Cover for the front three quarters of the battery on the deck of a small tracked toy vehicle. Helpers take it off by hand at every battery change. Datum: deck surface, mid-plane, over the rear axle (y forward); mm.
- Deck 44 wide. Each side of the hull has a groove 0.9 deep, 2.8 below the deck, from y 46.5 to 108.2.
- Battery 28 wide, y 34 to 92; its strap's top is at 16.
- Battery plug at x −18, y 51, 4 × 6.6; its wires arch up to 18.4.
- Front bodywork begins at y 108.3.
- Tracks from x ±29 outward, up to 13 high.
- Height limit 51 above the deck.
- A hand may press on top with 40 N.
- The battery needs air, and the vehicle should look sporty.
- 50 a year, indoors.

Screws or a latch would slow each battery change, so the hood is a springy channel that snaps over the hull. A bead inside each skirt drops 0.8 mm into the hull's groove. Its holding face slopes at 60° to the pull, so a firm tug frees it.

It is PLA, printed standing on its front end. The side walls then flex along the layers, not across them. The roof is 2.2 mm thick with its underside at 18.8 mm, just over the wires. Pressed with 40 N over its 48.6 mm span, it sees about 10 MPa if its whole length shares the load. A ledge on each side rests on the deck and takes that load off the beads. It is left out beside the battery plug.

Three pipes a side lean back and outward over the tracks. Printed so, they climb at nearly 50° without support. Their 6.2 mm bores open into the channel and air the battery.

CAD program (FreeCAD, mm):

```python
"""Hood. A channel over the battery with three pipes a side. Its origin lies on the deck, over the rear axle."""

from math import cos, radians, sin, tan

import FreeCAD as App
import Part
from FreeCAD import Vector

PUSH_FIT = 0.2
HULL_HALF = 22
BODY_HALF = 26.5
HOOD_REAR, HOOD_FRONT = 46.7, 108
HOOD_TOP = 21  # over the deck
HOOD_WALL, HOOD_EDGE = 2.2, 1.5
SKIRT, LEDGE_X, LEDGE_T = 4.2, 20.4, 2
LEDGE_FROM = 57  # ahead of the battery's plug
BEAD, BEAD_Z, BEAD_HOLD = 0.8, -2.8, 60  # the holding face's angle to the pull
PIPE_R, PIPE_BORE_R, PIPE_MOUTH = 4.2, 3.1, 0.4
PIPE_X, PIPE_Y, PIPE_PITCH = 21, 98, 16
PIPE_RISE, PIPE_SPLAY = 30, 30
PIPE_LENGTHS = (31, 21, 12)
PIPE_LIP = 0.8


def polar(radius, angle):
    return radius * cos(radians(angle)), radius * sin(radians(angle))


def bore(diameter, depth, lead):
    """A hole down from z = 0 with a lead-in."""
    hole = Part.makeCylinder(diameter / 2, depth - lead, Vector(0, 0, -depth))
    return hole.fuse(Part.makeCone(diameter / 2, diameter / 2 + lead, lead, Vector(0, 0, -lead)))


inner_x, skirt_x = BODY_HALF - HOOD_WALL, HULL_HALF + PUSH_FIT
roof_z = HOOD_TOP - HOOD_WALL
level, up = polar(1, PIPE_RISE)
back, out = polar(level, PIPE_SPLAY)
axis = Vector(out, -back, up)
tilt = App.Rotation(Vector(0, 0, 1), axis)
pipes = [(Vector(PIPE_X, PIPE_Y - k * PIPE_PITCH, HOOD_TOP), length) for k, length in enumerate(PIPE_LENGTHS)]

# pipes, cut off inside the roof's thickness
below = Part.makeBox(2 * BODY_HALF, 2 * HOOD_FRONT, HOOD_TOP, Vector(0, 0, -HOOD_WALL / 4))
tubes = []
for foot, length in pipes:
    tube = Part.makeCylinder(PIPE_R, length + 3 * PIPE_R, Vector(0, 0, -3 * PIPE_R))
    tube = tube.makeFillet(0.3, [e for e in tube.Edges if abs(e.CenterOfMass.z - length) < 0.01])
    tube = tube.transformed(App.Placement(foot, tilt).toMatrix())
    tubes.append(tube.cut(below))

# the channel
section = [(0, roof_z), (inner_x, roof_z), (inner_x, LEDGE_T), (LEDGE_X, LEDGE_T), (LEDGE_X, 0), (skirt_x, 0),
           (skirt_x, BEAD_Z + 0.3 + (BEAD + PUSH_FIT) / tan(radians(BEAD_HOLD))),
           (HULL_HALF - BEAD, BEAD_Z + 0.3), (HULL_HALF - BEAD, BEAD_Z), (skirt_x, -SKIRT), (BODY_HALF, -SKIRT),
           (BODY_HALF, HOOD_TOP), (0, HOOD_TOP)]
profile = Part.makePolygon([Vector(x, HOOD_FRONT, z) for x, z in section + section[:1]])
channel = Part.Face(profile).extrude(Vector(0, HOOD_REAR - HOOD_FRONT, 0))
corner = Vector(BODY_HALF, (HOOD_REAR + HOOD_FRONT) / 2, HOOD_TOP)
channel = channel.makeFillet(HOOD_EDGE, [e for e in channel.Edges if (e.CenterOfMass - corner).Length < 0.01])
hood = channel.multiFuse(tubes).removeSplitter()

# the ledge is left out beside the battery's plug
hood = hood.cut(Part.makeBox(skirt_x - LEDGE_X, LEDGE_FROM - HOOD_REAR, LEDGE_T, Vector(LEDGE_X, HOOD_REAR, 0)))

# bores, which also air the battery
for foot, length in pipes:
    hole = bore(2 * PIPE_BORE_R, length + 2.5 * PIPE_R, PIPE_MOUTH)
    hood = hood.cut(hole.transformed(App.Placement(foot + axis * length, tilt).toMatrix()))
    # each leaves the roof with a blunt edge
    centre = foot + axis * ((PIPE_LIP - HOOD_WALL) / up)
    ellipse = Part.Ellipse(centre, PIPE_BORE_R / up + PUSH_FIT, PIPE_BORE_R + PUSH_FIT).toShape()
    ellipse.rotate(centre, Vector(0, 0, 1), PIPE_SPLAY - 90)
    hood = hood.cut(Part.Face(Part.Wire([ellipse])).extrude(Vector(0, 0, -PIPE_LIP)))

hood = hood.fuse(hood.mirror(Vector(0, 0, 0), Vector(1, 0, 0))).removeSplitter()

result = hood
Part.show(result)
```
